- Purpose: the long outer wall of a hollow platform under a robot.
- Datum: the outer lower edge, lying on a foot plate 1,460 mm long.
- The wall leans outward by 15°. The deck's underside is 403 mm above the foot plate, and the deck is 1,600 mm long.
- The end walls lean outward by 15° too, and meet this wall's inner face. At the foot their outer faces are 1,340 mm apart.
- Two cross webs meet the inner face, 400 mm either side of the middle.
- Worst load: about 35 kN downward, with the robot stretched out over this side.
- Painted surroundings, oil mist, no weather.
- Needed: 600 a year, two per platform.

Because the wall leans, its true height isn't 403 mm. The inner top edge has to touch the deck, so with a 12 mm plate the slant height is (403 − 12 × sin 15°) / cos 15° = 414 mm.

At the foot the wall is 1,360 mm long, 10 mm past each end wall. The ends must follow the leaning end walls. Measured in the plane of the plate, each flares by 414 × sin 15° = 107 mm, which is 14.5° and not 15°. The top edge is then 1,574 mm long and stays under the deck.

Laser-cut S235 gives this outline directly, with square edges. The lean leaves a 3 mm wedge at the foot for the weld to fill. 35 kN on 1,360 × 12 mm is about 2 MPa, so the plate is chosen for stiffness and easy welding. Paint follows once the platform is welded.

The part in CadQuery (millimetres):

```python
"""Riser side, drawn lying flat: its outer face is on z = 0, its lower edge on y = 0, and Y runs up the slope."""

import math
import cadquery as cq

FOOT_T, DECK_T, RISER_T, ROBOT_Z = 20, 40, 12, 460
DECK_SEAT = 3
DECK_Z = ROBOT_Z + DECK_SEAT
RISER_H = DECK_Z - DECK_T - FOOT_T
RISER_SIZE, RISER_LEAN = (1360, 970), 15  # at its foot; its four walls lean out to the edges of the deck
RISER_SLANT = (RISER_H - RISER_T * math.sin(math.radians(RISER_LEAN))) / math.cos(math.radians(RISER_LEAN))


def flared(foot, height, flare):
    """A trapezium that is wider by flare on each side at its top."""
    return cq.Workplane("XY").polyline(
        [(foot / 2, 0), (foot / 2 + flare, height), (-foot / 2 - flare, height), (-foot / 2, 0)]
    ).close()


def make_riser_wall(foot):
    return flared(foot, RISER_SLANT, RISER_SLANT * math.sin(math.radians(RISER_LEAN))).extrude(RISER_T)


result = make_riser_wall(RISER_SIZE[0])
```
